The elbow of a display robot's arm is posed by hand and stays where it is put. This part is the forearm's half of that hinge.

Datum: the pivot, with the forearm running down.
- An M8 bolt is the pivot. It clamps the part with about 1,000 N against a 24 mm friction washer, beyond which lies the upper arm's plate.
- A hardened pin, 8 × 12 mm, must be held 18 mm from the pivot, 30° below the horizontal. It runs in the upper arm's curved slot and limits the bend to 120°.
- The forearm is a stainless tube, 16 mm outside and 12 inside, which starts 32 mm below the pivot.
- A visitor may tug the hand, 380 mm from the pivot, with 20 N in any direction.
- 200 a year, under a sleeve, indoors.

It is a flat link, so it is laser cut from 6 mm stainless 304, which welds to the tube and needs no coating where the washer rubs.

A round head of 27 mm radius carries the washer and leaves 5 mm of metal outside the pin. An 18 mm stem runs down to the tube. From there a tang, 10 mm wide and 14 mm long, goes inside; its diagonal of 11.7 mm fits the 12 mm bore, so the tube lines up before welding.

Only two holes need precision. The pivot is reamed to 8.2 mm and the pin's seat to 7.98 mm, a press fit.

At the end of travel the tug loads the pin with 20 × 380 / 18 = 422 N. In the tang, a sideways tug gives 20 N × 348 mm on 60 mm³ = 116 MPa, even if the weld to the stem is ignored, and one in the plane of the plate gives 70 MPa on 100 mm³. A slanting tug at the end of travel is the worst: it loads a corner with up to √(116² + 70²) = 135 MPa. The steel yields at about 215.

CAD program (OpenSCAD, mm):

```openscad
// Forearm lug.

$fn = 96;

DOWEL_GRIP = 0.02;
LINK_T = 6;
LUG_R = 27;
LUG_STEM = 32;
STEM_W = 18;
TANG = 14;
TANG_W = 10;
ELBOW_BORE = 8.2;
ELBOW_RANGE = 120;
STOP_R = 18;
STOP_D = 8;
STOP_SEAT = STOP_D - DOWEL_GRIP;

// Round holes, for the sketch that is being drawn.
module holes(places, d) {
    for (p = places)
        translate(p) circle(d = d);
}

function polar(r, degrees, centre = [0, 0]) =
    centre + r * [cos(degrees), sin(degrees)];

STOP_ANGLE = ELBOW_RANGE / 2 - 90;

// A round head on a stem, whose tang goes into an arm tube.
module lug_outline(r, stem) {
    // Fillets where the stem meets the head
    offset(r = -4) offset(delta = 4) {
        circle(r, $fn = 192);
        translate([-STEM_W / 2, -stem]) square([STEM_W, stem]);
    }
    translate([-TANG_W / 2, -stem - TANG]) square([TANG_W, stem + TANG]);
}

linear_extrude(height = LINK_T, center = true)
    difference() {
        lug_outline(LUG_R, LUG_STEM);
        holes([[0, 0]], ELBOW_BORE);
        holes([polar(STOP_R, STOP_ANGLE)], STOP_SEAT);
    }
```
